The front idler of a rubber track is tensioned by sliding its fork forward, and this is the sliding member. It runs in a fixed square guide, 50.4 mm inside and 208 mm long. Measured from the guide's front mouth, the fork's head plate is welded on 122 mm ahead, the idler's axis lies 260 mm ahead, and a 6 mm end plate behind the part meets the tensioning screw 190 mm inside. From there the fork moves 122 mm back to free the track and 22 mm forward as it stretches. When the idler strikes a bank it pushes up with 1,750 N, and the track pulls back with up to 7 kN; mud gets everywhere, and 200 are needed a year.

The guide is square, so a square tube also keeps the idler from twisting, with no key. A 50 mm tube leaves 0.4 mm of play, but that is not enough for every tube or for paint: plain square tube may measure up to 50.5 mm and then doesn't go in, and four coats of 0.08 mm, two on the tube and two in the guide, take 0.3 mm. So the tube must be picked at no more than 50.2 mm across, and tube and guide are greased where they slide, not painted.

The length follows from the two ends: 122 mm ahead of the mouth and 184 mm inside it, 306 mm in all. Fully forward, 162 mm still sit in the guide.

That is also the worst place for bending, with the idler 282 mm out: 1,750 × 282 = 494 Nm. A wall of 3 mm gives about 7,800 mm³ and so 63 MPa, far below the 235 MPa of plain S235. The 7 kN along the tube adds some 13 MPa. A solid bar would only add mass at the nose.

The tube is sawn square at both ends and needs no other work; the welded plates close it against mud.

CAD program (CadQuery, mm):

```python
"""Fork shank. Z = 0 is its front end, 122 mm ahead of the guide's mouth, and Z points back into the guide.

shank_y gives its two ends along the machine, where the mouth lies at -515 and forward is minus.
"""

import cadquery as cq

tube_corner = 6
light_wall = 3
shank = 50
shank_y = (-637, -331)

length = shank_y[1] - shank_y[0]
width = shank
height = shank
wall = light_wall
corner = tube_corner

bore = (
    cq.Workplane("XY")
    .rect(width - 2 * wall, height - 2 * wall)
    .extrude(length)
    .edges("|Z")
    .fillet(corner - wall)
)

result = (
    cq.Workplane("XY")
    .rect(width, height)
    .extrude(length)
    .edges("|Z")
    .fillet(corner)
    .cut(bore)
)
```
